Four arms that hold wire guides in a winding machine must move together, 10 mm to and fro, and this part joins them above the table. It stands on two posts 255 mm either side of the middle, each with an M10 thread in its top and a lip against the part's front face, 17 mm before the thread. The arms are 54 mm wide and turn for setting on pivots with pressed shanks, 12 mm thick and 25 mm long, at 66 and 454 mm either side of the middle and 25 mm behind the front face. A cylinder pushes the posts with 410 N, which one outer arm may take alone if it is blocked; clear walls stand 532 mm either side of the middle. Yearly need: 120.

A straight bar with holes needs no more than bright flat bar, so I take S235 of 35 × 30 and saw it to 1000. That carries the outer arms across their full width and stays 32 clear of the walls at each end.

The 30 height holds the whole 25 shank of a pivot, and leaves 16 under the M10 heads. These are sunk 14, so they lie 4 below the top, and screws 30 long reach 14 into the posts.

The worst load is 410 N on an outer pivot, 199 beyond its post: 82 N m. At the counterbored hole the section modulus is still about 5600 mm³, so the stress is near 15 MPa, and with the post held firm the pivot moves by about 0.05. The guides therefore keep their setting.

The pivots' places decide where the guides stand, so their holes are drilled and reamed in a jig. The long edges are chamfered by 1 because hands pass over them, and the bar is nickel plated against rust from handling.

The model, in build123d:

```python
"""Crossbar. Its underside is z = 0, its front face y = -26 and its middle x = 0."""

from build123d import *

def pm(size, middle=0):
    return (middle - size, middle + size)


def grid(xs, ys, zs):
    xs, ys, zs = [v if isinstance(v, (tuple, list)) else (v,) for v in (xs, ys, zs)]
    return [(x, y, z) for x in xs for y in ys for z in zs]


UP = (0, 0, 1)
DOWN = (0, 0, -1)
RIGHT = (1, 0, 0)
BACK = (0, 1, 0)
CLEAR = {3: 3.4, 4: 4.5, 5: 5.5, 6: 6.6, 8: 9, 10: 11}
COUNTERBORE = {4: (8, 4.5), 5: (10, 5.5), 6: (11, 6.5), 8: (15, 9), 10: (18, 11)}
STATION_X = 260
STATIONS = (-STATION_X, STATION_X)
CROSSBAR_HALF, CROSSBAR_YS, CROSSBAR_ZS = 500, (-26, 9), (818, 848)
CROSSBAR_SUNK = 14  # depth of its counterbores
SLIDE_POST_X = 255
SLIDE_POST_Y = -9
PIVOT_X = 194
PIVOT_Y = -1


def at(x=0, y=0, z=0, way=UP, turn=0):
    """A place whose z axis points along way."""
    return Plane((x, y, z), x_dir=BACK if way[0] else RIGHT, z_dir=way).location * Rot(0, 0, turn)


def each(points, way=UP, turn=0):
    return [at(*p, way, turn) for p in points]


def block(xs, ys, zs, mode=Mode.ADD):
    with Locations((min(xs), min(ys), min(zs))):
        Box(*(abs(b - a) for a, b in (xs, ys, zs)), align=Align.MIN, mode=mode)


def boss(points, way, diameter, length, mode=Mode.ADD):
    with Locations(*each(points, way)):
        Cylinder(diameter / 2, length, align=(Align.CENTER, Align.CENTER, Align.MIN), mode=mode)


def drill(points, way, diameter, depth):
    boss(points, way, diameter, depth, Mode.SUBTRACT)


def counterbore(points, way, size, depth, sunk=None):
    """Clearance holes for cap screws whose heads lie under the face."""
    drill(points, way, CLEAR[size], depth)
    drill(points, way, COUNTERBORE[size][0], sunk or COUNTERBORE[size][1])


height = CROSSBAR_ZS[1] - CROSSBAR_ZS[0]
with BuildPart() as bar:
    block(pm(CROSSBAR_HALF), CROSSBAR_YS, (0, height))
    chamfer(bar.faces().filter_by(Axis.Z).edges(), 1)
    counterbore(grid(pm(SLIDE_POST_X), SLIDE_POST_Y, height), DOWN, 10, height, CROSSBAR_SUNK)
    drill([(x, PIVOT_Y, 0) for station in STATIONS for x in pm(PIVOT_X, station)], UP, 12, height)

result = bar.part
```
